- Middle band of a bucket wheel that lifts dune sand. It must let sand in from ten buckets, keep stones out, and drop the sand near the wheel's top.
- Datum: wheel axis and mid-width; x level, z up, one bucket upright. The top moves toward −x at 5 rpm.
- Two side rings, 158 mm in outer radius, lie against the band 30 mm either side. The buckets sit outside radius 158.
- Screws enter from both sides through bucket and ring, ten times round: 2.9 mm at (0, 149) and 2.2 mm at (7.5, 153). About 5.9 mm of each is left for this part.
- Inside: a fixed liner of radius 130, open as a hopper from 57 to 123 degrees above level. A ridge at x = 0 parts the sand between two outlets.
- Sand: 23 g a bucket on level ground, up to 100 g heaped full in a ripple, grains under 1 mm, starting to slide at about 33 degrees.
- A jam puts 20 N on a lip at radius 200.
- Hot, dry, abrasive. Two a year.

Ten grates and ten pockets in one thin band can only be made economically by printing at this number; I take laser-sintered PA12.

The band is 1.5 mm thick. Under each bucket it has three rows of fifteen slots, 1.5 mm wide outside and 1.9 mm inside, so a grain that enters cannot wedge. Stones stay in the bucket.

Behind each grate a sloping floor forms a pocket that moves with the wheel, so no joint has to rub. Its slope decides where the sand falls. When its lip reaches the hopper's edge the floor drops only 3 degrees, and the sand stays; at the top it drops 41 degrees, beyond the 33 at which sand slides. I estimate that pocket and bucket heel hold 45 g, to be tested. That is enough for the 23 g of level ground, but not for a bucket heaped with 100 g in a ripple: up to 55 g of it spills before the hopper and runs back down between liner and band. The liner leaves no room for a deeper pocket, so the crawler must slow down in ripples until a bucket takes no more than 45 g. At a steady wheel speed the fill goes with the driving speed: where a bucket takes 100 g at the usual 15 mm/s, it takes 40 g at 6 mm/s. The controller must slow the tracks when the wheel motor's current rises; at what current is to be tested.

The pockets end at radius 133.3, which leaves 3.3 mm to the liner. Lugs 7 mm deep beside them take the screws.

The model, in CadQuery:

```python
"""Rim. A band with a grate and a pocket under each bucket.

Stones stay on the grate and fall out of the bucket on its way down; the slots widen inward, so that no grain pegs them.
The pocket has no running joint: with the bucket's heel, its floor holds 45 g of sand until its lip is over the hopper, 57 to 123 degrees above level.
The floor is so steep that the usual fill pours about the top of the wheel, half to each side of the hopper's ridge."""

import cadquery as cq

WALL = 1.5  # printed shells
THIN_WALL = 1.2  # printed guides for sand
PILOT = 2.3
SMALL_PILOT = 1.7
BOSS = 7
CEMENT = 0.05
RING_R = 158
WHEEL_W = 64
RING_T = 2
RIM_HALF = WHEEL_W / 2 - RING_T
BUCKETS = 10
EAR = (0, 149)
EAR_PIN = (7.5, 153)
PORT_W, SLOT_W, SLOT_BACK, SLOT_PITCH, SLOTS = 46, 1.5, 1.9, 3, 15  # the grate under each bucket
GRATE_FROM, GRATE_ROWS, ROW_ARC, SLOT_ARC = 98, 3, 4.35, 3.8  # degrees
VANE_ROOT, VANE_LIP, POCKET_END = (13, 156), (-12, 134), -47  # the pocket under it
RIM_LUG = RIM_HALF - PORT_W / 2


def prism(points, y, length):
    """An outline in XZ, extruded from y toward -Y."""
    return cq.Workplane("XZ", origin=(0, y, 0)).polyline(points).close().extrude(length)


def turned(body, angle):
    return body.rotate((0, 0, 0), (0, 1, 0), angle)


root, lip = cq.Vector(*VANE_ROOT), cq.Vector(*VANE_LIP)
slope = (root - lip).normalized()
top, under = root + slope * BOSS, cq.Vector(slope.y, -slope.x) * WALL
turns = [360 * k / BUCKETS for k in range(BUCKETS)]

inside, outside = RING_R - WALL - CEMENT, RING_R + CEMENT
slot = (
    cq.Workplane("XY")
    .polyline([(inside, -SLOT_BACK / 2), (outside, -SLOT_W / 2), (outside, SLOT_W / 2), (inside, SLOT_BACK / 2)])
    .close()
    .revolve(SLOT_ARC, (0, 0, 0), (0, 1, 0))
    .val()
)
row = cq.Workplane("XY").rarray(1, SLOT_PITCH, 1, SLOTS).eachpoint(lambda loc: slot.moved(loc))
slots = cq.Workplane("XY")
for turn in turns:
    for k in range(GRATE_ROWS):
        slots.add(turned(row, turn + k * ROW_ARC - GRATE_FROM))

pocket = prism([lip, lip + under, top + under, top], RIM_HALF, 2 * RIM_HALF)
for y in (PORT_W / 2 + THIN_WALL, -PORT_W / 2):
    pocket = pocket.union(prism([lip, top, (POCKET_END, top.y)], y, THIN_WALL))
for y in (RIM_HALF, -PORT_W / 2):
    lug = (  # lug for the bucket screws
        cq.Workplane("XZ", origin=(0, y, 0))
        .moveTo(EAR_PIN[0] / 2, (EAR[1] - BOSS / 2 + RING_R) / 2)
        .rect(EAR_PIN[0] + BOSS, RING_R - EAR[1] + BOSS / 2)
        .extrude(RIM_LUG)
    )
    pocket = pocket.union(lug)
pocket = pocket.intersect(cq.Workplane("XZ").circle(RING_R - WALL / 2).extrude(RIM_HALF, both=True))
for y in (RIM_HALF, -PORT_W / 2):
    for at, diameter in ((EAR, PILOT), (EAR_PIN, SMALL_PILOT)):
        pocket = pocket.cut(cq.Workplane("XZ", origin=(0, y, 0)).moveTo(*at).circle(diameter / 2).extrude(RIM_LUG))

rim = cq.Workplane("XZ").circle(RING_R).circle(RING_R - WALL).extrude(RIM_HALF, both=True)
for turn in turns:
    rim = rim.union(turned(pocket, turn))
rim = rim.cut(slots)

result = rim
```
